Four soft mounts carry a drone's 1.5 kg camera load, with 0.2 kg of bars, rails and tray, and must pass no more than a fifth of the rotors' shake, at 75 to 100 Hz. Each stands on a 2 mm metal floor with a 14 mm hole. With that floor's top as zero, the bar it carries has its underside at 10 mm, and is 2.5 mm thick there with a 13 mm hole. The floor is part of a closed metal stirrup round the bar's end, which catches the bar if a mount lets go. Jolts reach 3 g downward, and one mount then takes up to 19 N if the camera stands off centre. The mount has to hold itself in both holes without screws or glue, and work outdoors in heat and cold; 600 a year.

Each mount carries 0.425 kg. To pass a fifth at 75 Hz, the load must bounce at 31 Hz or less, which allows 15.7 N/mm per mount. A solid silicone puck of this size comes to about 38 N/mm, so the shape has to give the softness.

I make it a hollow bellows, 21 mm wide at the foot, in 30 Shore A silicone, which stays soft in the cold. Two outside grooves and a wider belly inside make the wall bend where a puck would squash. The estimate is 9 N/mm: 23 Hz, and about a tenth of the shake passed. At 3 g with the camera centred it sinks 1.4 mm, less than the upper groove's 1.6 mm. At 19 N it would sink 2.1 mm, so the groove shuts and that jolt ends hard. Stiffness is to be tested.

A 19 mm button snaps through the floor and a 15 mm head through the bar. Soft rubber lets both pass their smaller holes, and lets the part stretch off its core after moulding.

The model, in CadQuery:

```python
"""Cushion. Bellows of 30 Shore A silicone, 9 N/mm, standing on z = 0: four carry the camera and its gear at 23 Hz, and, if it is centred, to 3.4 g before a groove shuts.
It buttons into the stirrup's floor and the bar."""

import cadquery as cq

PLATE_T = 2.0
CUSHION_H = 10.0
CUSHION_D = 21.0
CUSHION_TOP_D = 18.5
CUSHION_TOP_RIB = 2.5
CUSHION_GROOVES = ((3.0, 1.0, 18.0), (7.0, 1.6, 13.2))  # height, width, diameter at the root
CUSHION_NECK, CUSHION_BUTTON, CUSHION_BUTTON_T, CUSHION_NUB_D, CUSHION_NUB_H = 14.0, 19.0, 1.5, 1.5, 0.8
CUSHION_STEM, CUSHION_HEAD, CUSHION_HEAD_T = 13.0, 15.0, 1.2  # the head only keeps the bar seated; the closed stirrup keeps the bar captive
CUSHION_BORE, CUSHION_BELLY, CUSHION_BELLY_Z = 8.0, 12.0, (0.5, 1.5, 4.5, 5.5)
BAR_EAR_FLOOR = 2.5


def cushion_room(top):
    """The cushion's hollow, from its button up to this height."""
    side = zip((CUSHION_BORE / 2, CUSHION_BELLY / 2, CUSHION_BELLY / 2, CUSHION_BORE / 2), CUSHION_BELLY_Z)
    profile = (
        cq.Sketch()
        .polygon([(0, -PLATE_T), (CUSHION_BORE / 2, -PLATE_T), *side, (CUSHION_BORE / 2, top), (0, top), (0, -PLATE_T)])
        .vertices(cq.selectors.BoxSelector((-1, 0, -1), (CUSHION_D, CUSHION_H, 1)))
        .fillet(0.5)
    )
    return cq.Workplane("XZ").placeSketch(profile).revolve(360, (0, 0, 0), (0, 1, 0))


foot, ear = -PLATE_T - CUSHION_BUTTON_T, CUSHION_H + BAR_EAR_FLOOR
top, room = ear + CUSHION_HEAD_T, cushion_room(2 * CUSHION_H)
cushion = (
    cq.Workplane("XZ")
    .polyline([
        (0, foot - CUSHION_NUB_H), (CUSHION_NUB_D / 2, foot - CUSHION_NUB_H), (CUSHION_NUB_D / 2, foot),
        (CUSHION_BUTTON / 2 - 1, foot), (CUSHION_BUTTON / 2, foot + 1), (CUSHION_BUTTON / 2, -PLATE_T), (CUSHION_NECK / 2, -PLATE_T),
        (CUSHION_NECK / 2, 0), (CUSHION_D / 2, 0), (CUSHION_D / 2, CUSHION_H / 2), (CUSHION_TOP_D / 2, CUSHION_H - CUSHION_TOP_RIB), (CUSHION_TOP_D / 2, CUSHION_H),
        (CUSHION_STEM / 2, CUSHION_H), (CUSHION_STEM / 2, ear), (CUSHION_HEAD / 2, ear), (CUSHION_HEAD / 2, ear + 0.4), (CUSHION_STEM / 2, top), (0, top),
    ])
    .close()
    .revolve(360, (0, 0, 0), (0, 1, 0))
)
for height, width, root in CUSHION_GROOVES:
    groove = (
        cq.Workplane("XZ")
        .moveTo(CUSHION_D / 2, height)
        .slot2D(CUSHION_D - root, width)
        .revolve(360, (0, 0, 0), (0, 1, 0))
    )
    cushion = cushion.cut(groove)

result = cushion.cut(room)
```
